- Leads a battery's coiled cable through a metal bulkhead without chafing, and holds the coil's standing end.
- Datum: centre of the bulkhead's window, on its aft face; x forward, y to port, z up.
- Window: 38 wide x 32 high, corners R10, in 6 mm aluminium with laser-cut edges.
- Coil: 26.2 mm outside, of two 3.2 mm cores. It opens and closes through the window as the battery travels ±40 mm.
- Behind the bulkhead the battery's carriage comes up close, so nothing may stand out aft.
- Clamp bar for the cable: 21 mm long fore and aft, 6.5 wide, centred at x = 43, y = -16.75, its seat at z = -12.9. Two M2.5 screws, 14 mm apart, hold it down.
- A 20 mm motor lies below, its axis at z = -28.5.
- Load: a few newtons from the coil. Dry.
- 20 a year.

A sleeve with a bracket growing out of it is awkward to machine and easy to print, so I sinter it in PA12. It is tumbled smooth, because the coil slides on it.

The sleeve fills the window with 0.15 mm a side for glue and is 30 mm long, all of it forward of the bulkhead's aft face. A 1.5 mm wall leaves a bore of 34.7 x 28.7 mm, so the coil has over 1 mm above and below. Both mouths are rounded by 1 mm, where the cores would otherwise catch.

A 2 mm flange rests on the bulkhead's front face and sets the depth. From the sleeve's starboard lower side an arm runs forward to x = 53.5 and carries the clamp bar. It is 6.5 mm wide, like the bar, and clears the motor to one side. Its 6 mm thickness takes 4 mm melted-in inserts in 3.5 mm holes.

The model, in CadQuery:

```python
"""Lead guide. Lines the front bulkhead's window, its flange forward, so that the battery's lead touches no metal. Its arm takes the clamp on the coil's standing end.

The origin is the brief's datum, but the axes are turned: here x is to port, y up and z forward."""

import cadquery as cq

BULKHEAD_T = 6
BULKHEAD_X = (195, 456)
WINDOW, WINDOW_Z = (38, 32), -7
WINDOW_R, GUIDE_WALL, GUIDE_FLANGE, GUIDE_L, GUIDE_PLAY = 10, 1.5, 2, 30, 0.3  # the sleeve in which the battery's coiled lead slides
COIL_R = 11.5
COIL_END_X = 499
GRIP, GRIP_GROOVE, GRIP_PITCH = (6.5, 21, 4.5), (6.8, 2.8), 14  # a bar at each end of the coil squeezes both cores by an eighth; its screws' spacing
LEDGE_Z, LEDGE_T = WINDOW_Z - COIL_R - GRIP_GROOVE[1] / 2, 6  # the bars' seats: one on the carriage, one on the sleeve
GUIDE_GRIP_Y = -16.75


def block(x0, x1, y0, y1, z0, z1):
    return cq.Workplane().box(x1 - x0, y1 - y0, z1 - z0, centered=False).translate((x0, y0, z0))


def rounded(grow, z, length):
    """A round-cornered prism, larger than the sleeve's outside by grow all round."""
    width, height = [size + 2 * grow for size in outside]
    return cq.Workplane("XY", origin=(0, 0, z)).rect(width, height).extrude(length).edges("|Z").fillet(WINDOW_R + grow)


GRIP_SCREWS = [(0, way * GRIP_PITCH / 2) for way in (-1, 1)]

outside = [size - GUIDE_PLAY for size in WINDOW]
sides, seat, middle = (GUIDE_GRIP_Y - GRIP[0] / 2, GUIDE_GRIP_Y + GRIP[0] / 2), LEDGE_Z - WINDOW_Z, COIL_END_X - BULKHEAD_X[1]
p = (
    rounded(0, 0, GUIDE_L)
    .union(rounded(GUIDE_FLANGE, BULKHEAD_T, GUIDE_FLANGE))
    .union(block(*sides, seat - LEDGE_T, seat + LEDGE_T, BULKHEAD_T, GUIDE_L - GUIDE_FLANGE))
    .cut(rounded(-GUIDE_WALL, 0, GUIDE_L))
)
for end in ("<Z", ">Z"):
    p = p.newObject(p.faces(end).val().innerWires()[0].Edges()).fillet(GUIDE_WALL - 0.5)
p = p.union(block(*sides, seat - LEDGE_T, seat, GUIDE_L - GUIDE_FLANGE, middle + GRIP[1] / 2))
screws = cq.Workplane("XZ", origin=(GUIDE_GRIP_Y, seat, middle)).pushPoints(GRIP_SCREWS).circle(3.5 / 2).extrude(LEDGE_T)

result = p.cut(screws)
```
